This is the fixed pivot on which one half of a robot's upper arm turns, and cable bundles of 10 and 12 mm, with their plugs, are threaded through it. It stands on a shim on the casting, 0.5 mm thick as drawn and picked from 0.1 to 0.9 mm to bring the arm's two journals level. Measured from the shim's upper face, a 50 H7 bore in the casting lies below, with six M4 threads on a 68 mm circle. A 50 × 65 × 7 mm bearing starts 8.5 mm above and is kept on by a 2 mm spiral ring for a 47 mm groove. A bearing retainer with a 61 mm bore turns with the arm, its lower face 5.5 mm above the datum. Hitting a stop puts up to 4.2 kN on the bearing. We need 600 a year.

Bearing seat and casting bore must share one axis, so the spigot, seat and ring groove are turned from C45 in one chucking. The piece is then drilled and blackened.

- **Spigot:** 49.98 mm, 6 mm long.
- **Flange:** 80 mm across and 4 mm thick, which leaves 1.5 mm under the turning retainer. The six screws are countersunk for that reason.
- **Shoulder:** 54 mm, so that it touches only the bearing's inner ring and passes inside the retainer.
- **Seat:** 50 mm, running on to 22.5 mm. The groove starts right behind the bearing at 15.5 mm and is 2.15 mm wide.

The bore is 42 mm, for the plugs. That leaves a 4 mm wall under the bearing and 2.5 mm under the groove, which lies outside the loaded length. At the flange, 4.2 kN × 8 mm on 9,800 mm³ is under 4 MPa, so the cables set the bore and not strength.

The part in CadQuery (millimetres):

```python
"""Arm journal."""

import cadquery as cq

LEAD_IN = 0.5
FIT = 0.02  # off a spigot
CLEAR = {4: 4.5}
SINK = {4: 9.2}  # countersinks for ISO 10642
COLUMN_HALF = 75
SHIM_T = 0.5  # between casting and flange, picked from 0.1 to 0.9 to bring the arm's two journals level
BIG_BORE, BIG_WIDTH = 50, 7
JOURNAL_PAD, JOURNAL_D, JOURNAL_PCD, JOURNAL_T = COLUMN_HALF + 1, 80, 68, 4
JOURNAL_BORE, JOURNAL_SHOULDER, JOURNAL_END = 42, 54, 99
ARM_BEARING = 85
CIRCLIP_GROOVE = (47, 2.15)

SEAT_AT, CLIP_AT, JOURNAL_L = (z - JOURNAL_PAD - SHIM_T for z in (ARM_BEARING, ARM_BEARING + BIG_WIDTH, JOURNAL_END))
SPIGOT = BIG_BORE - FIT
SPIGOT_L = 6


def make_arm_journal():
    journal = (
        cq.Workplane("XY", origin=(0, 0, -SPIGOT_L))
        .circle(SPIGOT / 2).extrude(SPIGOT_L)
        .faces(">Z").workplane().circle(JOURNAL_D / 2).extrude(JOURNAL_T)
        .faces(">Z").workplane().circle(JOURNAL_SHOULDER / 2).extrude(SEAT_AT - JOURNAL_T)
        .faces(">Z").workplane().circle(BIG_BORE / 2).extrude(JOURNAL_L - SEAT_AT)
        .faces(">Z").workplane().hole(JOURNAL_BORE)
        .faces("<Z or >Z").edges().chamfer(LEAD_IN)
    )
    # screws
    journal = (
        journal.copyWorkplane(cq.Workplane("XY", origin=(0, 0, JOURNAL_T)))
        .polarArray(JOURNAL_PCD / 2, 0, 360, 6)
        .cskHole(CLEAR[4], SINK[4], 90, depth=JOURNAL_T)
    )
    return journal.cut(tube(BIG_BORE, CIRCLIP_GROOVE[0], CLIP_AT, CLIP_AT + CIRCLIP_GROOVE[1]))


def tube(d, bore, start, end):
    return cq.Workplane("XY", origin=(0, 0, start)).circle(d / 2).circle(bore / 2).extrude(end - start)


result = make_arm_journal()
```
